Four legs carry a 30 kg drone, and each needs a fitting that joins it to the hub's flat underside; at 200 drones a year that makes 800. The datum is the point where the leg's axis meets the underside. The leg is a 20 mm tube with an 18.4 mm bore, leaning 17° from upright, and ends 7 mm short of the datum. The hub plate is 3 mm thick, with 3.4 mm holes 7 mm to each side in the direction of the lean and 16 mm to each side across it, reached from above. A hard landing pushes up with about 400 N. At full thrust the tank, which hangs on the legs, pulls down with about 100 N on each. The leg must come out for repair.

Push and pull are taken separately. On landing the tube's end stands on a ledge, where the 20.05 mm bore narrows to 17 mm, so the 400 N doesn't rely on friction. Against the 100 N pull, an M3 screw closes a 1.5 mm slit around the tube. The grip is estimated at 830 N and still to be tested.

The fitting is milled from 6061. Its barrel is 24 mm across, about 2 mm thick around the leg, and holds 35 mm of it. The screw's lug sits at the mouth, where the slit gives most easily.

The top is cut 17° off square to the barrel, so a 40 x 26 mm flange lies flat under the plate. It is 8 mm thick on the axis. On its thinner side the M3 threads still have about 6 mm of depth, enough for the 5 mm that an M3 x 8 screw reaches below the plate.

The part in CadQuery (millimetres):

```python
"""Leg socket. The origin is the datum; X runs up the leg, 17° from upright, and the lug, on the -Z side, looks inward under the drone."""

import math
import cadquery as cq


def sind(angle):
    return math.sin(math.radians(angle))


def cosd(angle):
    return math.cos(math.radians(angle))


ARM_Z = 452
M3, M3_CLEAR, M3_SEAT = 3, 3.4, 6
LEAD_IN = 0.4
LEG_D = 20
TUBE_FIT = 0.05
PLATE_T = 3
PLATE_GAP = 40
HUB_LOW = ARM_Z - PLATE_GAP / 2 - PLATE_T
LUG_W, LUG_R, LUG_OUT, LUG_BLEND, LUG_ROOT = 12, 4, 3.5, 5.5, 3.2
LUG_SEAT_Y, LUG_KEEL = 4, 0.2
SLIT_W, SLIT_SAW_D, SLIT_PAST = 1.5, 40, 1.5
LEG_LEAN = 17
LEG_L = 419
FITTING_D = 24
TEE_FLOOR = 10
TEE_END = 10.5
TEE_DOME = 6
SKID_Z = (TEE_END - TEE_DOME) * cosd(LEG_LEAN) + (FITTING_D / 2 - TEE_DOME) * sind(LEG_LEAN) + TEE_DOME
LEG_RUN = (HUB_LOW - SKID_Z) / cosd(LEG_LEAN)
LEG_SOCKET_L, LEG_SOCKET_FLOOR = 42, LEG_RUN - TEE_FLOOR - LEG_L
LEG_FLANGE_L, LEG_FLANGE_W, LEG_FLANGE_T, LEG_FLANGE_CORNER = 40, 25, 8, 4
LEG_SCREW_X, LEG_SCREW_Y, LEG_STOP_BORE = 7, 16, 17


def cross_rod(d, x, z, start, end):
    """A cylinder along Y."""
    return cq.Workplane("ZX", origin=(x, start, z)).circle(d / 2).extrude(end - start)


def pinch_z(d):
    return -d / 2 - LUG_OUT


def lug_outline(d, x, start, end):
    """What stays of a socket from start to end, seen along Y, when its lug is cut back to one ear at x."""
    keel = -d / 2 - LUG_KEEL
    return (
        cq.Workplane("XZ")
        .moveTo(start, keel + 60)
        .lineTo(end, keel + 60)
        .lineTo(end, keel)
        .lineTo(x + LUG_R + LUG_ROOT, keel)
        .tangentArcPoint((x + LUG_R, keel - LUG_ROOT), relative=False)
        .lineTo(x + LUG_R, pinch_z(d))
        .threePointArc((x, pinch_z(d) - LUG_R), (x - LUG_R, pinch_z(d)))
        .close()
    )


def slit_saw_z(bore):
    return -bore / 2 + SLIT_PAST - SLIT_SAW_D / 2


def pinch_cuts(d, bore, screws, start, end):
    """The slit that a saw leaves between start and end, and each pinch screw's seat, clearance hole and M3 thread."""
    cuts = (
        cq.Workplane("XZ")
        .center((start + end) / 2, slit_saw_z(bore))
        .slot2D(end - start + SLIT_SAW_D, SLIT_SAW_D)
        .extrude(SLIT_W / 2, both=True)
    )
    for x in screws:
        cuts = (
            cuts.union(cross_rod(M3_SEAT, x, pinch_z(d), LUG_SEAT_Y, d))
            .union(cross_rod(M3_CLEAR, x, pinch_z(d), 0, d))
            .union(cross_rod(M3, x, pinch_z(d), -d, 0))
        )
    return cuts


LEG_PINCH_X = -LEG_SOCKET_L + LUG_R
LEG_SLIT = (-LEG_SOCKET_L - 20, -LEG_SOCKET_L + 13)
LEG_SEAT = cq.Plane(origin=(0, 0, 0), xDir=(-sind(LEG_LEAN), 0, cosd(LEG_LEAN)), normal=(cosd(LEG_LEAN), 0, sind(LEG_LEAN)))
LEG_SEAT_HOLES = [(i * LEG_SCREW_X, j * LEG_SCREW_Y) for i in (-1, 1) for j in (-1, 1)]

# Socket and lug, blended where they meet
lug_h = LUG_R - pinch_z(FITTING_D)
lug = (
    cq.Workplane("YZ", origin=(-LEG_SOCKET_L, 0, 0))
    .center(0, -lug_h / 2)
    .rect(LUG_W, lug_h)
    .extrude(LEG_SOCKET_L - LEG_FLANGE_T)
)
socket = (
    cq.Workplane("YZ", origin=(-LEG_SOCKET_L, 0, 0))
    .circle(FITTING_D / 2)
    .extrude(LEG_SOCKET_L - LEG_FLANGE_T)
    .union(lug)
    .edges("|X")
    .filter(lambda e: -FITTING_D / 2 < e.Center().z < -1)
    .fillet(LUG_BLEND)
)
socket = socket.intersect(lug_outline(FITTING_D, LEG_PINCH_X, -LEG_SOCKET_L, 0).extrude(FITTING_D, both=True))

# Flange, cut off at the leaning seat
flange = (
    cq.Workplane("YZ", origin=(-LEG_FLANGE_T, 0, 0))
    .rect(LEG_FLANGE_L, LEG_FLANGE_W)
    .extrude(2 * LEG_FLANGE_T)
    .edges("|X")
    .fillet(LEG_FLANGE_CORNER)
)
above_seat = cq.Workplane(LEG_SEAT).rect(3 * LEG_FLANGE_L, 3 * LEG_FLANGE_L).extrude(LEG_FLANGE_L)
socket = socket.union(flange).cut(above_seat)

# Tube bore with its lead-in, and the smaller bore past the stop
bore_r = (LEG_D + TUBE_FIT) / 2
bore = (
    cq.Workplane("XZ")
    .polyline([
        (-LEG_SOCKET_L, 0),
        (-LEG_SOCKET_L, bore_r + LEAD_IN),
        (-LEG_SOCKET_L + LEAD_IN, bore_r),
        (-LEG_SOCKET_FLOOR, bore_r),
        (-LEG_SOCKET_FLOOR, LEG_STOP_BORE / 2),
        (LEG_FLANGE_T, LEG_STOP_BORE / 2),
        (LEG_FLANGE_T, 0),
    ])
    .close()
    .revolve(360, (0, 0, 0), (1, 0, 0))
)
seat_holes = cq.Workplane(LEG_SEAT).pushPoints(LEG_SEAT_HOLES).circle(M3 / 2).extrude(-2 * LEG_FLANGE_T)

socket = socket.cut(bore).cut(seat_holes).cut(pinch_cuts(FITTING_D, LEG_D, [LEG_PINCH_X], *LEG_SLIT))

result = socket
```
